At the end of each arm of a drone, a motor sits on the arm tube with its controller below. A smooth cover should hide and shield them. The motor is bolted to the tube, so the cover carries only air and handling loads.

Origin where the motor's axis (z, up) crosses the tube's axis; the arm comes from -x.
- Tube: 52 mm diameter, ending inside the cover. The cover slides on over that end.
- Motor: 94 mm diameter, turning from z = 33 to 52; fitted from above.
- Mounting plate: 40 x 70 mm, up to z = 28.
- Controller plate: 91 mm diameter at z = -39, with six slots of 20 x 3 mm, fitted from below.
- Propeller above: its blades dip to z = 45; stay under that.
- Cooling air must pass, and water must run out.

Six per aircraft, 1,200 a year. The joint to the tube should look seamless.

With no thrust to carry, this is a thin hollow shape with a side neck, which suits blow moulding. Polycarbonate takes knocks at a wall of 1 mm.

The barrel runs from z = 38 down to -40. It is 101 mm across at the top, 115 in the middle and 94 at the bottom. The top leaves about 2.5 mm round the turning motor; the bottom just lets the controller plate in. The bulge stiffens the wall. Both ends are milled open, so air passes and water drains, at the bottom through the controller plate's slots.

On the arm's side the barrel flows into a neck through an R11 blend. The neck is moulded at the tube's own diameter and then bored out to 52.3 mm. Only the blend remains, and it thins to nothing on the tube, where it can be bonded, filled and sanded before painting. That edge is fragile until it is bonded.

The part in build123d (millimetres):

```python
"""Pod."""

from build123d import *

UP = (Align.CENTER, Align.CENTER, Align.MIN)
TUBE_D = 52
POD_TOP, POD_BOTTOM, POD_WALL, POD_BLEND = 38, -40, 1, 11  # the blend runs out onto the tube, where it is bonded, filled and sanded flush before painting
POD = [(50.5, POD_TOP), (56, 20), (57.5, 2), (55, -20), (47, POD_BOTTOM)]
POD_NECK, POD_PLAY = 70, 0.3  # the moulding's neck has the tube's diameter, and is bored away for the tube


def inset(curve, depth, steps=16):
    """Points and end tangents of the curve that runs that far to the left of the given one."""
    spots = [(curve @ (k / steps), curve % (k / steps)) for k in range(steps + 1)]
    return [(p.X - t.Y * depth, p.Y + t.X * depth) for p, t in spots], [(t.X, t.Y) for _, t in (spots[0], spots[-1])]


def pod_form(wall):
    """Barrel and neck as one solid, less a wall."""
    points, tangents = inset(Edge.make_spline([Vector(*p) for p in POD[::-1]]), wall, 8)
    foot, rim = [(r + (end - z) * dr / dz, end) for (r, z), (dr, dz), end in zip((points[0], points[-1]), tangents, (POD_BOTTOM, POD_TOP))]
    with BuildPart() as form:
        with BuildSketch(Plane.XZ):
            with BuildLine():
                Spline(foot, *points[1:-1], rim, tangents=tangents)
                Polyline(rim, (0, POD_TOP), (0, POD_BOTTOM), foot)
            make_face()
        revolve(axis=Axis.Z)
        with BuildSketch(Plane.YZ.offset(-POD_NECK)):
            Circle(TUBE_D / 2 - wall)
        extrude(amount=POD_NECK / 2)
        fillet(form.edges(Select.NEW), POD_BLEND + wall)
    return form.part


outside, room = pod_form(0), pod_form(POD_WALL)
with BuildPart() as pod:
    add(outside)
    add(room, mode=Mode.SUBTRACT)
    with Locations(Plane.YZ.offset(-POD_NECK)):
        Cylinder((TUBE_D + POD_PLAY) / 2, POD_NECK / 2, align=UP, mode=Mode.SUBTRACT)

result = pod.part
```
